A horizontal member is needed to close the lower edge of an equipment bay under a laboratory bench. It spans two upright posts, 35 mm square, whose facing sides are 537 mm apart and have an 8 mm T-slot down the middle; it must lie flush with them front and back. Taking the left post's face as datum, a floor panel is screwed to its inner side at 60 and 477 mm, 17.5 mm below its top, and some also take a rear cover at the same stations on the outer side. The load is about 20 N of panels and cables, in a dry room, the joints must come apart again with a hand key, and 160 are needed a year.

Screws on two sides and flush faces call for a slotted profile, so I take the posts' own size: 35 mm square, 6063-T6, sawn to 537 mm, drilled in a jig and anodised.

Strength does not decide it. With 20 N at mid-span the moment is 20 × 537/4 = 2,700 N mm. The whole section has a modulus of about 2,750 mm³, so the stress is about 1 MPa.

Each face has an 8.2 mm slot between 2.1 mm lips. Nuts slide to wherever a panel needs them, and no hole for a panel has to be drilled or tapped in the rail.

For the joints, a 16 mm bore, 13 mm deep, sits 18 mm from each end. It seats a slot connector whose screw pulls the rail's end against the post and lets go again with one key. Both bores are in the same face, which is turned down, out of sight. Turned to the front or back, it would put the screw, which lies 11 mm off the rail's middle, beside the post's slot.

The model, in build123d:

```python
"""Bay rail. It runs along z from the left post's face, z = 0; its bored face, +x, points down when fitted, and its top is x = -17.5."""

from build123d import *

LENGTH, DEPTH, DECK, TOP = 1600, 415, 760, 1180
CASTOR_H = 55
PROFILE, PROFILE_R = 35, 2.5
HALF = PROFILE / 2
PITCH = 286  # half the distance between the two posts' middles
POSTS_X = [HALF] + [LENGTH - HALF - k * PITCH for k in (4, 3, 2, 1, 0)]
LEGS_X = [POSTS_X[k] for k in (0, 1, 3, 5)]
CROSS_L = DEPTH - 2 * PROFILE
CABINET_L = LEGS_X[1] - LEGS_X[0] - PROFILE
BAY_L = 2 * PITCH - PROFILE
LEG_L = DECK - PROFILE - CASTOR_H
UPRIGHT_L = TOP - PROFILE - DECK
SLOT, LIP, CHAMBER, CORE, CORE_BORE, WEB = 8.2, 2.1, 17, 13, 6.8, 1.3
VOID, VOID_AT = 5.8, 13
END_TAP = 22  # depth of the M8 threads in the ends of legs and uprights; this rail has none
KEY_HOLE = 7  # in deck and top rails only, lets the key reach an end screw
ANCHOR_AT, ANCHOR_D, ANCHOR_DEPTH = 18, 16, 13  # seat of a slot connector's boss
CUT = Mode.SUBTRACT


def turned(*points, mode=Mode.ADD):
    """Revolves (radius, z) corners about z; a third number rounds that corner."""
    with BuildSketch(Plane.XZ) as section:
        with BuildLine():
            Polyline(*[p[:2] for p in points], close=True)
        make_face()
        for r, z, radius in [p for p in points if len(p) == 3]:
            fillet(section.vertices().sort_by_distance((r, z, 0))[0], radius)
    revolve(section.sketch, Axis.Z, mode=mode)


def hole(at, along, d, depth, tap=0, tap_depth=0, countersink=0, ream=0, pitch=0):
    """A drilled hole with its 118 degree point; a thread is drawn at its major diameter."""
    mouth = (tap or ream or d) / 2
    side = [(countersink / 2, 0), (mouth, countersink / 2 - mouth)] if countersink else [(mouth, 0)]
    side += [(mouth, tap_depth), (d / 2, tap_depth)] if tap else [(mouth, depth - 0.5), (d / 2, depth - 0.5)] if ream else []
    with BuildPart(mode=Mode.PRIVATE) as tool:
        turned((0, -1), (side[0][0], -1), *side, (d / 2, depth), (0, depth + 0.3 * d))
    add(Plane(at, z_dir=along).location * tool.part, mode=CUT)


def drill(holes):
    for one in holes:
        hole(**one)


UP, DOWN = (0, 0, 1), (0, 0, -1)
TAP_DRILL = {3: 2.5, 4: 3.3, 5: 4.2, 6: 5, 8: 6.8}


def tapped(at, along, size, depth):
    return dict(at=at, along=along, d=TAP_DRILL[size], depth=depth + size / 2, tap=size, tap_depth=depth)


def profile_section():
    with BuildSketch() as section:
        RectangleRounded(PROFILE, PROFILE, PROFILE_R)
        side = [(HALF, SLOT / 2), (HALF - LIP, SLOT / 2), (HALF - LIP, CHAMBER / 2), (CHAMBER / 2 + WEB, CHAMBER / 2), (CORE / 2, CORE / 2 - WEB)]
        with PolarLocations(0, 4):
            Polygon(*side, *[(x, -y) for x, y in reversed(side)], align=None, mode=CUT)
        with GridLocations(2 * VOID_AT, 2 * VOID_AT, 2, 2):
            RectangleRounded(VOID, VOID, 1, mode=CUT)
        Circle(CORE_BORE / 2, mode=CUT)
    return section.sketch


def anchor_hole(z):
    return dict(at=(HALF, 0, z), along=(-1, 0, 0), d=ANCHOR_D, depth=ANCHOR_DEPTH)


def key_hole(z):
    return dict(at=(CORE / 2, 0, z), along=(-1, 0, 0), d=KEY_HOLE, depth=CORE + 1)


PROFILES = {
    "Leg": (LEG_L, [tapped((0, 0, 0), UP, 8, END_TAP), tapped((0, 0, LEG_L), DOWN, 8, END_TAP)]),
    "Deck rail": (LENGTH, [key_hole(x) for x in LEGS_X]),
    "Top rail": (LENGTH, [key_hole(x) for x in POSTS_X]),
    "Upright": (UPRIGHT_L, [anchor_hole(ANCHOR_AT), tapped((0, 0, UPRIGHT_L), DOWN, 8, END_TAP)]),
    **{name: (length, [anchor_hole(ANCHOR_AT), anchor_hole(length - ANCHOR_AT)]) for name, length in (("Cross rail", CROSS_L), ("Cabinet rail", CABINET_L), ("Bay rail", BAY_L))},
}
name = "Bay rail"

length, holes = PROFILES[name]
with BuildPart() as bar:
    extrude(profile_section(), length)
    drill(holes)

result = bar.part
```
